- Carries a gripper on the output shaft of a picking robot's wrist.
- Datum: the shaft's shoulder, axis pointing down.
- Shaft: 12 mm in diameter, 23 mm long, with a key 4 mm wide that stands 7.5 mm from the axis.
- Tool face: ISO 9409-1-25-4-M4, with a 31.5 mm spigot, a 16 mm H7 recess, four M4 threads on a 25 mm circle and a 4 mm pin hole.
- Load: 4.5 N m of torque, reversing at every pick; 3 kg with its centre 50 mm below the tool face, at up to 10 g sideways.
- No play on the shaft, and removable with a hand key from the side.
- Sits right above the goods, so no paint or plating that can flake.
- As short as it can be. 150 a year.

With the goods below, I use bare stainless 303, which also turns well. The body is 35 mm across and 29 mm long: 23 mm for the shaft, 4 mm for the tool's recess and 2 mm between.

The key carries the torque, 4.5 N m / 6 mm = 750 N, but a key alone rattles when the load reverses. So the hub is slit opposite the keyway, and two M4 screws from one side clamp it on the shaft.

A slit through the whole length would pull the tool face out of round as the screws close it. The slit therefore ends at a 1.2 mm cross cut, 18 mm down, which parts the clamping jaws from the flange. The flange stays in one piece and hangs on the solid metal on the keyway's side.

The tool threads are 6 mm deep in holes drilled 7.8 mm, so they end short of the cross cut. Profile and bores are turned, the keyway is broached, and the slit, cross cut and screw seats are milled.

A 50 mm saw is too small for the slit: 19 mm deep, it has its axis only 6 mm above the hub, and its 13 mm arbour hits the top face. So the slit is drawn for an 80 mm saw with 34 mm collars, its axis 23 mm out from the shaft's and 18 mm above the top face, which the collars clear by 1 mm. At the bore it cuts 18.2 mm deep, just into the cross cut. At the outside it cuts 21.6 mm deep and so nicks the flange's rim by 2.4 mm; 2.4 mm of the rim is left under the nick, and the spigot below isn't touched. At the top the saw also runs 5 mm into the 9.8 mm wall behind the keyway, which helps the jaws to close.

CAD program (FreeCAD, mm):

```python
"""Tool coupling. A hub, slit on +x and keyed on -x, on a flange in one piece; two screws from -y draw the hub shut on the reducer's shaft.
The shaft's shoulder is at z = 0 and z points up, so the tool face is at z = -29."""

import FreeCAD as App
import Part
from FreeCAD import Vector
from math import cos, radians, sin

PITCH = {3: 0.5, 4: 0.7, 5: 0.8, 6: 1, 8: 1.25, 10: 1.5, 12: 1.75}
CLEAR = {3: 3.4, 4: 4.5, 5: 5.5, 6: 6.6, 8: 9, 10: 11, 12: 13.5}
LEAD_IN = 0.5
DIAGONALS = (45, 135, 225, 315)
GEAR_SHAFT_D = 12
KEY_W = 4
KEY_TOP = 7.7
COUPLING_D = 35
COUPLING_L = 29
SLIT_W, SLIT_DEPTH, SLIT_SAW_D, SLIT_SAW_X = 1.2, 22, 80, 23    # the saw's 34 mm collars pass 1 above the hub; it nicks the flange's rim 2.4 deep
RELIEF_Z, RELIEF_END = -18, -4              # a cross cut parts the jaws from the tool flange, which stays in one piece
COUPLING_SCREW_X, COUPLING_SCREW_Z, COUPLING_SEAT, COUPLING_SEAT_D = 11.5, (-5, -13), 10, 7.5
TOOL_D, TOOL_L, TOOL_PCD, TOOL_RECESS, TOOL_RECESS_L, TOOL_PIN_D, TOOL_THREAD = 31.5, 5, 25, 16, 4, 4, 6    # ISO 9409-1-25-4-M4
TOOL_DRILLED = 7.8                          # the core holes of its threads end short of the cross cut


def polar(r, angle):
    return r * cos(radians(angle)), r * sin(radians(angle))


def ring(d, angles):
    return [polar(d / 2, a) for a in angles]


def revolved(points):
    """A profile of (radius, z), revolved about z."""
    corners = [Vector(r, 0, z) for r, z in points]
    section = Part.Face(Part.makePolygon(corners + corners[:1]))
    return section.revolve(Vector(0, 0, 0), Vector(0, 0, 1), 360)


def bore(d, depth, lead=LEAD_IN, point=False):
    """The room of a hole that runs down from z = 0, with a chamfered mouth."""
    entry = [(d / 2 + lead, 0), (d / 2, -lead)] if lead else [(d / 2, 0)]
    return revolved([(0, 0), *entry, (d / 2, -depth), (0, -depth - (0.182 * d if point else 0))])


def tap_drill(d):
    return round(d - PITCH[d] + 0.01, 1)


def tapped(d, depth, drilled):
    """The room of a blind tapped hole that runs down from z = 0."""
    core = tap_drill(d) / 2
    return revolved([(0, 0), (d / 2, 0), (d / 2, -depth), (core, -depth), (core, -drilled), (0, -drilled - 0.364 * core)])


COUPLING_PROFILE = [(GEAR_SHAFT_D / 2, -LEAD_IN), (GEAR_SHAFT_D / 2 + LEAD_IN, 0), (COUPLING_D / 2 - LEAD_IN, 0), (COUPLING_D / 2, -LEAD_IN),
                    (COUPLING_D / 2, TOOL_L - COUPLING_L), (TOOL_D / 2, TOOL_L - COUPLING_L), (TOOL_D / 2, LEAD_IN - COUPLING_L), (TOOL_D / 2 - LEAD_IN, -COUPLING_L),
                    (TOOL_RECESS / 2 + LEAD_IN, -COUPLING_L), (TOOL_RECESS / 2, LEAD_IN - COUPLING_L), (TOOL_RECESS / 2, TOOL_RECESS_L - COUPLING_L),
                    (GEAR_SHAFT_D / 2, TOOL_RECESS_L - COUPLING_L)]


def seat_outline():
    """The seat of both clamp screws' heads, in x and z."""
    r = COUPLING_SEAT_D / 2
    top, bottom = COUPLING_SCREW_Z

    def at(x, z):
        return Vector(COUPLING_SCREW_X + x, -COUPLING_SEAT, z)

    return Part.Face(Part.Wire([
        Part.Arc(at(r, top), at(0, top + r), at(-r, top)).toShape(),
        Part.LineSegment(at(-r, top), at(-r, bottom)).toShape(),
        Part.Arc(at(-r, bottom), at(0, bottom - r), at(r, bottom)).toShape(),
        Part.LineSegment(at(r, bottom), at(r, top)).toShape(),
    ]))


coupling = revolved(COUPLING_PROFILE)
coupling = coupling.cut(Part.makeBox(KEY_TOP, KEY_W, COUPLING_L, Vector(-KEY_TOP, -KEY_W / 2, -COUPLING_L)))
coupling = coupling.cut(Part.makeCylinder(SLIT_SAW_D / 2, SLIT_W, Vector(SLIT_SAW_X, -SLIT_W / 2, SLIT_SAW_D / 2 - SLIT_DEPTH), Vector(0, 1, 0)))
coupling = coupling.cut(Part.makeBox(COUPLING_D, 2 * COUPLING_D, SLIT_W, Vector(RELIEF_END, -COUPLING_D, RELIEF_Z - SLIT_W)))
for z in COUPLING_SCREW_Z:
    centre = Vector(COUPLING_SCREW_X, 0, z)
    coupling = coupling.cut(Part.makeCylinder(4 / 2, COUPLING_D, centre, Vector(0, 1, 0)))
    coupling = coupling.cut(Part.makeCylinder(CLEAR[4] / 2, COUPLING_D, centre, Vector(0, -1, 0)))
coupling = coupling.cut(seat_outline().extrude(Vector(0, -COUPLING_D, 0)))

upside_down = App.Rotation(Vector(1, 0, 0), 180)
for x, y in ring(TOOL_PCD, DIAGONALS):
    hole = tapped(4, TOOL_THREAD, TOOL_DRILLED)
    hole.Placement = App.Placement(Vector(x, y, -COUPLING_L), upside_down)
    coupling = coupling.cut(hole)
pin_hole = bore(TOOL_PIN_D, TOOL_THREAD + 1, lead=0.3, point=True)
pin_hole.Placement = App.Placement(Vector(0, TOOL_PCD / 2, -COUPLING_L), upside_down)
coupling = coupling.cut(pin_hole)

result = coupling.removeSplitter()
Part.show(result)
```
